This is a quadcopter's front right leg, which also encloses the arm's end. Datum: craft centre on the floor, y forward, z up.

- Arm: at 45 degrees, 15 mm wide, z 76.5 to 102.5, ending 124 mm out. Pilot holes in its sides, 112.5 mm out at z 86, take 2.2 mm tapping screws.
- Motor pod: 32 mm diameter at (95, 95), z 93.5 to 106.5. Four M3 motor threads on a 16 mm circle open through its 2 mm floor, beside three 6.5 mm vents that must breathe.
- Two guard struts: 7 mm wide, z 94 to 103, tongues to z 90.5, starting 17.5 mm from the motor's axis, 45 degrees either side of the arm. An M2 screw crosses each one level, 20.6 mm from that axis at z 98.5.
- Rear leg: meets this one at (90.5, 0, 3.5) on a 3 x 12 mm pin.

The pair stands on one short patch at y 0 and takes 20 N there. The motor must stay fixed with the leg off. 100 a year.

Cup, guard sockets and half skid are one piece, so no joint lies between foot and arm. Sintered PA12 makes that without a mould. It is built on its side, so that the skid runs along the layers.

The cup slides up over the arm and pod with 0.2 mm of play a side. Only the two outer motor screws pass through it, with their heads under a 3 mm seat. The inner two hold the motor by themselves, and 3 mm key holes reach them. The vents open into a hollow that empties through the screw wells. Two tapping screws grip the arm from the sides.

The leg is 7.1 mm round and slopes to a flat that ends 10 mm from the middle. Each half takes 10 N at 84 mm: 840 N mm, or 24 MPa if the pin carries shear only. The nylon stands about 45 MPa. A flare spreads the leg into the cup.

The model, in FreeCAD:

```python
"""Right nose leg."""

import FreeCAD as App
import Part
from FreeCAD import Vector
from math import acos, atan, cos, hypot, pi, radians, sin

MOTOR_XY = 95                                   # motor axes on a 190 square
ARM_R = hypot(MOTOR_XY, MOTOR_XY)
MOTOR_Z = 95.5                                  # seat of the motors
MOTOR_H = 16.5
MOTOR_PCD, MOTOR_HOLES = 16, (45, -45, 135, -135)   # 16 x 16 M3 motor base; the first two lie outboard
WALL, PLAY, SLIDE, LEAD_IN = 1.5, 0.2, 0.35, 0.4    # room on each side of a fixed and of a sliding fit
ARM_UNDER = 76.5
ARM_TOP = 102.5
ARM_HALF, ARM_END = 7.5, 124                    # half width and end of an arm in plan
POD_D = 32
POD_FLOOR = 2
VENTS = (-90, 0, 90)
VENT_R = 10.8
VENT_D = 6.5
LEG_D, LEG_XY, SKID_X = 7, 84, 90.5
VEE = (((LEG_XY, LEG_XY, 70), (LEG_XY, LEG_XY, 57), (SKID_X, 17, LEG_D / 2), (SKID_X, 0, LEG_D / 2)), (20, 20))
DOWEL_L = 12
DOWEL_HOLE = 3.3
COLLAR_AT, COLLAR_HALF, MOUNT_TOP = 107, 9.2, 104
MOUNT = ((75, 7.4, -15.5, 7.6), (76.5, 8.7, -14, 9.2), (79, 9.2, -10.5, 10.3), (83, 9.2, -5.8, 12.4), (89, 9.2, -1.4, 15.8), (93, COLLAR_HALF, 0, 17.6))
FLARE = ((66, 3.5, 3.5), (70, 3.9, 3.7), (73, 5.4, 4.8), (75.5, 8.2, 7))   # z, half length, half width
COLLAR_SCREW_AT, COLLAR_SCREW_Z = 112.5, 86
MOUNT_SEAT = 3
PLENUM = ((84, -5, 9.6), (90.5, -0.8, 14.2))    # hollow under a motor: z, centre, radius
SOCKET_END, SOCKET_W, SOCKET_Z, GUARD_SCREW_R = 23.5, 11, 90.5, 20.6
HEEL_L, HEEL_PLAY = 3, 0.15                     # a strut's tenon in the floor of its socket
STRUT_W = 7
STRUT_ROOT = 17.5
STRUT_UNDER = 94
STRUT_TOP = 103
GUARD_SCREW_Z = (STRUT_UNDER + STRUT_TOP) / 2
M2_FREE = 2.4
KEY_HOLE = 3
M3_FREE = 3.4
ST_FREE = 2.5
HEAD_ROOM = 4.8
DOWN = (0, 0, -1)
FAR = 400


def on_arm(along, across=0, heading=45):
    """The point so far along an arm and so far to its left."""
    a = radians(heading)
    return along * cos(a) - across * sin(a), along * sin(a) + across * cos(a)


def block(x0, x1, y0, y1, z0, z1):
    return Part.makeBox(x1 - x0, y1 - y0, z1 - z0, Vector(x0, y0, z0))


def rod(d, start, way, length):
    return Part.makeCylinder(d / 2, length, Vector(*start), Vector(*way))


def lead_in(d, mouth, way):
    """The chamfer at the mouth of a bore that runs that way."""
    return Part.makeCone(d / 2 + LEAD_IN, d / 2 - LEAD_IN, 2 * LEAD_IN, Vector(*mouth), Vector(*way))


def mount_section(z, half, centre, radius):
    """A teardrop from the collar on the arm to a round end under the motor."""
    back = COLLAR_AT - ARM_R
    lean = pi - atan(half / (centre - back)) - acos(radius / hypot(centre - back, half))
    u, v = centre + radius * cos(lean), radius * sin(lean)
    sides = Part.makePolygon([Vector(u, v, z), Vector(back, half, z), Vector(back, -half, z), Vector(u, -v, z)])
    nose = Part.Arc(Vector(u, -v, z), Vector(centre + radius, 0, z), Vector(u, v, z)).toShape()
    return Part.Wire(sides.Edges + [nose])


def mount_body():
    """The lofted body of the cup, with a truly flat back."""
    back = COLLAR_AT - ARM_R
    faces = []
    for face in Part.makeLoft([mount_section(*row) for row in MOUNT], True).Faces:
        if face.CenterOfMass.x < back + 0.01:
            face = Part.Face(face.OuterWire)
            if face.normalAt(0, 0).x > 0:
                face.reverse()
        faces.append(face)
    body = Part.Solid(Part.Shell(faces))
    rim = Part.Face(mount_section(*MOUNT[-1])).extrude(Vector(0, 0, MOUNT_TOP - MOUNT[-1][0]))
    return body.fuse(rim).removeSplitter()


def mount():
    """The cup round an arm's end, about the motor axis, with x outward along the arm."""
    back, leg, slot = COLLAR_AT - ARM_R, hypot(LEG_XY, LEG_XY) - ARM_R, STRUT_W / 2 + HEEL_PLAY
    axis = Vector(0, 0, 1)
    floor = MOTOR_Z - POD_FLOOR

    socket = block(POD_D / 2 - 3, SOCKET_END, -SOCKET_W / 2, SOCKET_W / 2, SOCKET_Z, STRUT_TOP)    # takes a strut of the guard
    socket = socket.makeFillet(2, [e for e in socket.Edges
                                   if e.CenterOfMass.x > SOCKET_END - 0.01 and e.BoundBox.ZLength < 0.01])

    cup = mount_body()
    collar = Part.makePolygon([Vector(x, -POD_D, z) for x, z in (   # the collar drops to the top of the arm
        (back - 1, ARM_TOP - 1), (back + 8, ARM_TOP - 0.5), (back + 13, MOUNT_TOP + 0.5),
        (back - 1, MOUNT_TOP + 0.5), (back - 1, ARM_TOP - 1))])
    cup = cup.cut(Part.Face(collar).extrude(Vector(0, 2 * POD_D, 0)))
    flare = [Part.Wire(Part.Ellipse(Vector(leg, 0, z), length, width).toShape()) for z, length, width in FLARE]
    cup = cup.fuse(Part.makeLoft(flare, True))
    for turn in (-45, 45):
        cup = cup.fuse(socket.rotated(Vector(), axis, turn))
        for tool in (
            block(STRUT_ROOT - HEEL_PLAY, FAR, -slot, slot, STRUT_UNDER, FAR),
            block(STRUT_ROOT - HEEL_PLAY, STRUT_ROOT + HEEL_L + HEEL_PLAY, -slot, slot, SOCKET_Z - 1, FAR),
            rod(M2_FREE, (GUARD_SCREW_R, -SOCKET_W / 2, GUARD_SCREW_Z), (0, 1, 0), SOCKET_W),
        ):
            cup = cup.cut(tool.rotated(Vector(), axis, turn))

    # Room for the arm and its pod
    cup = cup.cut(rod(POD_D + 2 * PLAY, (0, 0, floor + MOTOR_H), DOWN, MOTOR_H))
    cup = cup.cut(lead_in(POD_D + 2 * PLAY, (0, 0, MOUNT_TOP), DOWN))
    end, under = ARM_END + PLAY - ARM_R, ARM_UNDER - SLIDE
    arm = block(end - 40, end, -ARM_HALF - PLAY, ARM_HALF + PLAY, under, under + 30)
    arm = arm.makeFillet(5.5, [e for e in arm.Edges if e.BoundBox.ZLength > 1])
    cup = cup.cut(arm)
    for a in MOTOR_HOLES[2:]:
        top = (*on_arm(MOTOR_PCD / 2, 0, a), floor)
        cup = cup.cut(rod(6.6, top, DOWN, 5))   # the inner motor screws back out into these, turned through the key holes
        cup = cup.cut(rod(KEY_HOLE, top, DOWN, 20))
    for a in MOTOR_HOLES[:2]:
        cup = cup.cut(rod(M3_FREE, (*on_arm(MOTOR_PCD / 2, 0, a), floor), DOWN, MOUNT_SEAT))
    cup = cup.removeSplitter()

    # The motor's cooling air passes down through the vents into a hollow, and leaves by the screws' wells
    hollow = Part.makeLoft([Part.Wire(Part.Circle(Vector(centre, 0, z), axis, radius).toShape())
                            for z, centre, radius in PLENUM], True)
    for a in MOTOR_HOLES[:2]:
        hollow = hollow.fuse(rod(7, (*on_arm(MOTOR_PCD / 2, 0, a), floor - MOUNT_SEAT), DOWN, 15))
    hollow = hollow.removeSplitter()
    cup = cup.cut(hollow.common(block(end + WALL, FAR, -FAR, FAR, 0, FAR)))
    for a in VENTS:
        cup = cup.cut(rod(VENT_D, (*on_arm(VENT_R, 0, a), floor), DOWN, MOUNT_SEAT + 0.2))
    for s in (-1, 1):
        cup = cup.cut(rod(ST_FREE, (COLLAR_SCREW_AT - ARM_R, 0, COLLAR_SCREW_Z), (0, s, 0), POD_D))
        cup = cup.cut(rod(HEAD_ROOM, (COLLAR_SCREW_AT - ARM_R, s * COLLAR_HALF, COLLAR_SCREW_Z), (0, s, 0), POD_D))
    return cup


def bent_line(corners, radii):
    """Straights between the corners, joined by arcs."""
    points, edges = [Vector(*p) for p in corners], []
    here = points[0]
    for before, corner, after, radius in zip(points, points[1:], points[2:], radii):
        a, b = before - corner, after - corner
        a.normalize()
        b.normalize()
        half = a.getAngle(b) / 2
        reach = radius * cos(half) / sin(half)
        middle = a + b
        middle.normalize()
        crest = corner + middle * (radius / sin(half) - radius)
        edges += [Part.LineSegment(here, corner + a * reach).toShape(),
                  Part.Arc(corner + a * reach, crest, corner + b * reach).toShape()]
        here = corner + b * reach
    return Part.Wire([*edges, Part.LineSegment(here, points[-1]).toShape()])


def leg(shape):
    """A mount with its half of a skid, as it stands at the right of the nose."""
    corners, radii = shape
    section = Part.Wire(Part.Circle(Vector(*corners[0]), Vector(0, 0, 1), LEG_D / 2 + 0.05).toShape())
    half = bent_line(corners, radii).makePipeShell([section], True, False)
    place = App.Placement(Vector(MOTOR_XY, MOTOR_XY, 0), App.Rotation(Vector(0, 0, 1), 45))
    half = half.fuse(mount().transformed(place.toMatrix()))
    half = half.cut(rod(DOWEL_HOLE, corners[-1], (0, 1, 0), DOWEL_L / 2 + 0.5))
    return half.cut(lead_in(DOWEL_HOLE, corners[-1], (0, 1, 0)))


result = leg(VEE)
Part.show(result)
```
